A robot's driven wheel turns on a fixed axle below the body. This part hangs the axle from the floor; 100 are needed a year. The datum is the axle's centre: x to the rear, y outboard from the middle of the mount, z up.

- Floor underside at z 48.5. M6 nuts above it, behind 5 mm of steel, at x -83 and -27, y ±9; bolts come from below.
- Axle shank: 15.94 mm diameter, from y -21 to 17, with a flat facing down at z -6.5.
- A steel plate, 42 x 34 x 8 mm, presses on that flat with four M6 x 20 screws at (±14, ±9), 15 kN in all.
- The turning hub begins at y 18.5.
- The body's rear wall comes down to z 38.5 at x 18.5.
- Wheel load 310 N at y 52; motor torque 12 N m at peak; push 144 N at the tyre.
- Wet floors, disinfectant.

I mill it from 6061-T6 and anodise it against wet floors. The whole side profile, groove included, is cut in one setting, so the axle sits square to the faces that matter.

The block is 34 mm wide. That supports nearly the full shank and leaves 1.5 mm to the turning hub. The groove is 16 mm wide and open below, so the axle goes in from underneath. The block's underside is at z -6, half a millimetre above the flat. The plate therefore presses on the axle and never bottoms on the block.

Clamp threads are 17 mm deep, and the screws use 11.5 mm of them, almost two diameters in aluminium. Toward the front the block thins to a 9 mm flange for short bolts. The bolts nearer the axle sit in 11 mm counterbores with a 39 mm grip. The rear slopes away under the wall, and the inner corners have 8 mm radii.

The model, in FreeCAD:

```python
"""Axle block. The axle lies along y through the origin."""

import math
import FreeCAD as App
import Part
from FreeCAD import Vector

CLEAR = {2.5: 2.9, 3: 3.4, 4: 4.5, 6: 6.6, 12: 13}  # clearance holes
PITCH = {2.5: 0.45, 3: 0.5, 4: 0.7, 6: 1, 12: 1.75}


def corners(x, y, at=(0, 0)):
    """Four places, x and y to either side of a middle."""
    return [(at[0] + i * x, at[1] + k * y) for i in (-1, 1) for k in (-1, 1)]


CASTER_H, SHIM_T = 131, 1  # each caster is shimmed, 0 to 2, until all four wheels bear
FLOOR_Z = CASTER_H + SHIM_T
TYRE_R = 83.5
AXLE_Z = TYRE_R
SHANK_D = 16
LEAD_IN = 0.5
BLOCK_W = 34
BLOCK_TOP, BLOCK_BOTTOM, BLOCK_FLANGE = FLOOR_Z - AXLE_Z, -6, 9
BLOCK_OUTLINE = [(-93, BLOCK_TOP), (-93, BLOCK_TOP - BLOCK_FLANGE), (-62, BLOCK_TOP - BLOCK_FLANGE), (-34, BLOCK_BOTTOM), (30, BLOCK_BOTTOM), (30, 12), (3, 36), (3, BLOCK_TOP)]
BLOCK_ROOT_R = 8
BOLT_Y, FLANGE_BOLT_X, LONG_BOLT_X, LONG_BOLT_GRIP, COUNTERBORE_D = 9, -83, -27, 39, 11
CLAMP_SCREWS = corners(14, BOLT_Y)
CLAMP_THREAD, CLAMP_DRILL = 17, 20
DOWN = Vector(0, 0, -1)


def tapped_hole(d, thread, drilled):
    """The room of a blind tapped hole, from z = 0 downward, with the drill's 140 degree point."""
    core = (d - PITCH[d]) / 2
    threaded = Part.makeCylinder(d / 2, thread, Vector(0, 0, 0), DOWN)
    drill = Part.makeCylinder(core, drilled, Vector(0, 0, 0), DOWN)
    point = Part.makeCone(core, 0, core * math.tan(math.radians(20)), Vector(0, 0, -drilled), DOWN)
    return threaded.multiFuse([drill, point]).removeSplitter()


def across(wire):
    """The inside of a wire at y = -BLOCK_W / 2, extruded over the block's width."""
    return Part.Face(wire).extrude(Vector(0, BLOCK_W, 0))


def edges_at(shape, places):
    """The edges along y that pass through the (x, z) places."""
    middles = [Vector(x, 0, z) for x, z in places]
    return [e for e in shape.Edges if any((e.CenterOfMass - m).Length < 0.01 for m in middles)]


def block_body():
    y, r = -BLOCK_W / 2, SHANK_D / 2
    points = [Vector(x, y, z) for x, z in BLOCK_OUTLINE]
    body = across(Part.makePolygon(points + points[:1]))
    body = body.makeFillet(BLOCK_ROOT_R, edges_at(body, [BLOCK_OUTLINE[k] for k in (2, 6)]))

    # the shank's seat, open at the bottom
    a, b = Vector(-r, y, 0), Vector(r, y, 0)
    c, d = Vector(r, y, -SHANK_D), Vector(-r, y, -SHANK_D)
    seat = Part.Wire([
        Part.Arc(a, Vector(0, y, r), b).toShape(),
        Part.LineSegment(b, c).toShape(),
        Part.LineSegment(c, d).toShape(),
        Part.LineSegment(d, a).toShape(),
    ])
    body = body.cut(across(seat))
    return body.makeChamfer(LEAD_IN, edges_at(body, [(-r, BLOCK_BOTTOM), (r, BLOCK_BOTTOM)]))


rooms = []
for x in (FLANGE_BOLT_X, LONG_BOLT_X):
    for y in (-BOLT_Y, BOLT_Y):
        rooms.append(Part.makeCylinder(CLEAR[6] / 2, BLOCK_TOP - BLOCK_BOTTOM + 2, Vector(x, y, BLOCK_BOTTOM - 1)))
for y in (-BOLT_Y, BOLT_Y):
    rooms.append(Part.makeCylinder(COUNTERBORE_D / 2, LONG_BOLT_GRIP, Vector(LONG_BOLT_X, y, BLOCK_TOP - LONG_BOLT_GRIP), DOWN))
clamp_hole = tapped_hole(6, CLAMP_THREAD, CLAMP_DRILL).rotated(Vector(0, 0, 0), Vector(1, 0, 0), 180)
for x, y in CLAMP_SCREWS:
    rooms.append(clamp_hole.translated(Vector(x, y, BLOCK_BOTTOM)))

block = block_body()
for room in rooms:
    block = block.cut(room)

result = block.removeSplitter()
Part.show(result)
```
